A spraying drone's two side beams run parallel, with 298 mm between their inner faces. Partway along they need a cross member that keeps them at that distance.

Each beam is 30 mm wide and has a 6.6 mm hole right through its width for this member. The two holes are in line. The tank's flat back stands 10 mm in front of the hole's axis and the battery's front 11 mm behind it. Neither may be touched.

Worst load: in a 3 g sideways jolt the 13.5 kg battery pushes one beam outward or inward with 400 N. Count on all of it passing through this member. It gets wet with crop chemicals and is hosed down. We build 300 aircraft a year, with one of these in each.

The load is small, so room and the joint decide the shape. A round bar needs no orientation when it is fitted, and 16 mm leaves 2 mm to the tank and 3 mm to the battery.

It is sawn from 6061 bar to 298 mm, the distance it has to keep, so its square ends bear on the beams. An M6 thread in each end takes a screw through the beam's hole. An M6 × 40 screw passes 30 mm of beam and has 10 mm left for the bar; the thread is 14 mm deep and its drilled hole 18 mm, so the screw can't bottom. Round the thread 5 mm of wall remains. There the bar has 201 − 28 = 173 mm², and 400 N gives 2.3 MPa.

A tube would save some grams but would need threaded plugs. Anodising protects the bar from the chemicals.

CAD program (build123d, mm):

```python
"""Tie bar."""

from build123d import *

FRAME_HALF = 179
SIDE_W = 30
TIE_D = 16
UP = (Align.CENTER, Align.CENTER, Align.MIN)
X = Vector(1, 0, 0)


def rod(at, way, d, length, mode=Mode.ADD):
    with Locations(Plane(at, z_dir=way)):
        Cylinder(d / 2, length, align=UP, mode=mode)


def drill(at, way, d, depth):
    rod(at, way, d, depth, Mode.SUBTRACT)


def tap(at, way, d, depth, core_depth):
    """A metric coarse thread, and the tap drill's hole beyond it."""
    drill(at, way, d, depth)
    drill(at, way, TAP_DRILL[d], core_depth)


TAP_DRILL = {3: 2.5, 4: 3.3, 5: 4.2, 6: 5, 8: 6.8}
TIE_HALF, TIE_TAP = FRAME_HALF - SIDE_W, (6, 14, 18)

with BuildPart() as bar:
    rod((-TIE_HALF, 0, 0), X, TIE_D, 2 * TIE_HALF)
    for side in (-1, 1):
        tap((side * TIE_HALF, 0, 0), X * -side, *TIE_TAP)

result = bar.part
```
